To break 250 V DC, a breaker drives its arc into a stack of twelve plates between two runners. Each gap holds an estimated 25 to 30 V. Design the plate. Millimetres from its centre, Y toward the gas vent.

- Plates follow each other every 2.5.
- Two insulating walls, 1.5 thick and 26.4 apart, hold them in slots 4.8×1.35. Each plate uses a slot at Y 4.5 in one wall and at Y −4.5 in the other; the next plate uses the reverse.
- The room around the stack is 31.6 wide and runs from Y −10.8 to 12.2.
- A contact arm, 6 thick, swings through the stack from the −Y side and reaches Y 0.3.
- The plate must draw the arc toward the vent, and stand up to 25 kA for an instant.
- 600,000 a year.

Twelve plates between two runners make 13 gaps, so at 25 V each the arc needs 325 V, more than the 250 V supply. This is to be tested.

The plate is mild steel because a magnetic metal draws the arc in; copper would not. At 1.2 mm thick it leaves 1.3 mm between neighbours.

A notch lets the arm through, with about 1.3 mm on each side of its nose. Past the arm it narrows to a rounded root about 5 mm beyond the centre. The arc is pulled toward the steel there and spreads over the plates.

The two tabs are 4.5 mm wide and sit at opposite ends of the two sides. Turned over, the same plate fits the next pair of slots, so one blanking die makes all twelve. Tab ends are spread by staking to 5.5 mm and stand 0.8 mm outside the walls, which leaves 0.3 mm to the room.

Nickel plating keeps it from rusting.

CAD program (build123d, mm):

```python
"""Splitter plate. Y runs to the vent; the arm swings through the notch. Every second plate is turned over, which staggers the tabs in the walls."""

from build123d import *

SPLITTER_T, SPLITTER_W, SPLITTER_L, SPLITTER_TAB, TAB_OFFSET = 1.2, 26.4, 20.8, 4.5, 4.5
CHUTE_T = 1.5


def outline(corners, radius=0):
    """A face through corners (x, y) or (x, y, radius of this corner)."""
    with BuildSketch() as face:
        with BuildLine():
            FilletPolyline([c[:2] for c in corners], radius=[c[2] if c[2:] else radius for c in corners], close=True)
        make_face()
    return face.sketch


staked = True
notch = ((4.4, 0.5, 3), (0, 5.5, 1))

side, end, half, spread, head = SPLITTER_W / 2, SPLITTER_L / 2, SPLITTER_TAB / 2, 0.5, 0.8
wall = side + CHUTE_T
tip = ([(wall, -half), (wall, -half - spread), (wall + head, -half - spread), (wall + head, half + spread), (wall, half + spread), (wall, half)]
       if staked else [(wall + head * (1 + spread / half), y) for y in (-half, half)])
edge = [(side, -end, 1), *[(x, y + TAB_OFFSET, 0) for x, y in [(side, -half), *tip, (side, half)]], (side, end, 1)]
(x, y, radius), root = notch
with BuildPart() as splitter:
    with BuildSketch():
        add(outline([*edge, *[(-x, -y, r) for x, y, r in edge], (-5, -end, 1), (-x, y, radius), root, (x, y, radius), (5, -end, 1)]))
    extrude(amount=SPLITTER_T / 2, both=True)

result = splitter.part
```
